The right finger of a rover's gripper slides sideways by 50 mm, presses with 80 N at a point 149 mm ahead of its lead screw, and helps to hold 1.5 kg; two are needed a year. With the gripper closed, measured from the screw's axis and the hand's centre plane, a rail carriage has its centre 24 mm behind the axis and 23.5 mm to the right, its mounting face 8 mm above, four M3 threads on a 20 mm square and a flat front side 10.5 mm behind the axis. A bronze nut, 12 mm thick and 24 long, lies on the screw from 13 to 37 mm to the right, a palm 19 mm to each side of the centre stands 27.5 to 31 mm ahead, a fixed cheek begins 88 mm to the right and reaches 25 mm ahead, and stones and grit are handled.

The nut pulls at the screw and the object pushes back 149 mm further out, so a full grip twists the foot with 80 × 0.149 = 12 N m. On four screws alone that is about 210 N each, sideways. The foot therefore also bears with a machined shoulder on the carriage's front side, and the screws sit in fitted steel sleeves 8 mm long, so nylon carries neither their preload nor a loose fit.

Ahead of the palm the finger is 28 mm high and curves inward to a narrow tip for small objects. A window through its middle saves weight at the end of the arm, and small grooves along the inner face help it grip.

The nut is bonded into a 12.2 mm bore, which lets it line itself up with the screw. Sintered PA12 makes the curve and window without a mould; only foot and holes are finished afterwards.

The part in build123d (millimetres):

```python
"""Right finger, drawn as the left one and mirrored.

x is forward, y left, z up. The screw's axis lies at x = 130, z = 0, and y counts from the hand's centre plane, with the finger 23 mm out from closed.
"""

from build123d import *

Y = Vector(0, 1, 0)
Z = Vector(0, 0, 1)
BOTH = (-1, 1)
BOND = 0.05  # the steel sleeves' holes are this much over, and the sleeves are bonded in
SLIP = 0.02
HOME_MAGNET = (3, 2)
LEAD_IN = 0.6
LIMITERS, LIMITED = {3: (3.1, 4.5, 7, 1), 4: (4.3, 6.5, 12, 1), 5: (5.3, 8, 15, 1)}, 8  # steel sleeves under screws on nylon: bore, outside, head and its height; their length


def square_of(side, z=0):
    return [Vector(a * side / 2, b * side / 2, z) for a in BOTH for b in BOTH]


def moved(spots, by):
    return [Vector(spot) + Vector(by) for spot in spots]


PLATE_Z = 35
PLATE_FRONT = 157
GRIP_SCREW_X = 130
GRIP_Z = 14
GUIDE_X = 106
GUIDE_HEIGHT = 13
RUNNER_Y = 46.5
RUNNER_HOLES = 20
RUNNER_HALF = 13.5
FINGER_SCREWS = moved(square_of(RUNNER_HOLES), (GUIDE_X, RUNNER_Y, PLATE_Z - GUIDE_HEIGHT - LIMITED - GRIP_Z))
FINGER_SHOULDER = GUIDE_X + RUNNER_HALF + SLIP  # it bears on the runner's side, and shares the 12 N m of a full grip with four fitted limiters
FINGER_HEIGHT = 28
FINGER_TIP = 294
FINGER_GAP = 23
SLIDER_Y = (36, 60)
FINGER_MAGNET = Vector(146, SLIDER_Y[1], -7)


def facing(at, way, along=None):
    """A place whose z points along way."""
    return Location(Plane(Vector(at), x_dir=along, z_dir=way))


def boss(d, spots, way, length, mode=Mode.ADD):
    with Locations(*[facing(spot, way) for spot in (spots if isinstance(spots, list) else [spots])]):
        Cylinder(d / 2, length, align=(Align.CENTER, Align.CENTER, Align.MIN), mode=mode)


def hole(d, spots, way, depth):
    boss(d, spots, way, depth, Mode.SUBTRACT)


def cone(d0, d1, spots, way, length, mode=Mode.SUBTRACT):
    with Locations(*[facing(spot, way) for spot in (spots if isinstance(spots, list) else [spots])]):
        Cone(d0 / 2, d1 / 2, length, align=(Align.CENTER, Align.CENTER, Align.MIN), mode=mode)


def seat(d, at, way, depth):
    """A bore with a lead-in."""
    hole(d, at, way, depth)
    cone(d + 2 * LEAD_IN, d, at, way, LEAD_IN)


def limiter_hole(d, spots, way):
    hole(LIMITERS[d][1] + BOND, spots, way, LIMITED)


def block(x, y, z, mode=Mode.ADD):
    with Locations((sum(x) / 2, sum(y) / 2, sum(z) / 2)):
        Box(abs(x[1] - x[0]), abs(y[1] - y[0]), abs(z[1] - z[0]), mode=mode)


def about(half, middle=0):
    return middle - half, middle + half


def outline(plane, points, radius=0):
    with BuildSketch(plane) as sketch:
        Polygon(*points, align=None)
        if radius:
            fillet(sketch.vertices(), radius)
    return sketch.sketch


def prism(plane, points, depth, radius=0, mode=Mode.ADD):
    extrude(outline(plane, points, radius), depth, dir=plane.z_dir, mode=mode)


def side_at(y):
    """The x-z plane at y; what is drawn on it grows toward -y."""
    return Plane.XZ.offset(-y)


def make_left_finger():
    inner, outer = SLIDER_Y
    back, sole = GUIDE_X + 14.2, FINGER_SCREWS[0].Z
    with BuildPart() as finger:
        with BuildSketch(Plane.XY.offset(-FINGER_HEIGHT / 2)):
            with BuildLine():
                Polyline((180, 44), (PLATE_FRONT - 0.2, 44), (PLATE_FRONT - 0.2, inner), (back, inner), (back, outer), (156, outer), (156, 93), (180, 93))
                Spline((180, 93), (224, 77), (262, 53), (278, 48), tangents=((1, 0), (1, 0)))
                Polyline((278, 48), (FINGER_TIP - 1, 51), (FINGER_TIP - 3, 33), (FINGER_TIP, FINGER_GAP), (FINGER_TIP - 5, FINGER_GAP), (FINGER_TIP - 11, FINGER_GAP + 3), (264, FINGER_GAP + 2))
                grip = Spline((264, FINGER_GAP + 2), (220, 36), (180, 44), tangents=((-1, 0), (-1, 0)))
            make_face()
            with Locations(*[grip @ (k / 10) for k in range(1, 9)]):  # serrations
                Circle(1.5, mode=Mode.SUBTRACT)
            with BuildLine():
                Line((186, 52), (186, 85))
                Spline((186, 85), (222, 70), (262, 43), (268, 34))
                Spline((268, 34), (252, 34), (222, 44), (186, 52))
            make_face(mode=Mode.SUBTRACT)
        extrude(amount=FINGER_HEIGHT)
        block((GUIDE_X - 14, back + 2.5), about(14, RUNNER_Y), (sole, sole + LIMITED))  # foot on the runner
        block((FINGER_SHOULDER, back), SLIDER_Y, (sole, FINGER_HEIGHT / 2))
        prism(side_at(outer), [(FINGER_SHOULDER + x, FINGER_HEIGHT / 2 - z) for x, z in ((0, 0), (LEAD_IN, 0), (0, LEAD_IN))], outer - inner, mode=Mode.SUBTRACT)
        limiter_hole(3, FINGER_SCREWS, Z)
        seat(12.2, (GRIP_SCREW_X, inner, 0), Y, outer - inner)  # the nut is bonded in line with its screw
        hole(HOME_MAGNET[0] + 0.1, FINGER_MAGNET, -Y, HOME_MAGNET[1])  # for the left finger's position magnet; it stays empty in the right one
    return finger.part


left = make_left_finger()
with BuildPart() as finger:
    mirror(left, Plane.XZ)

result = finger.part
```
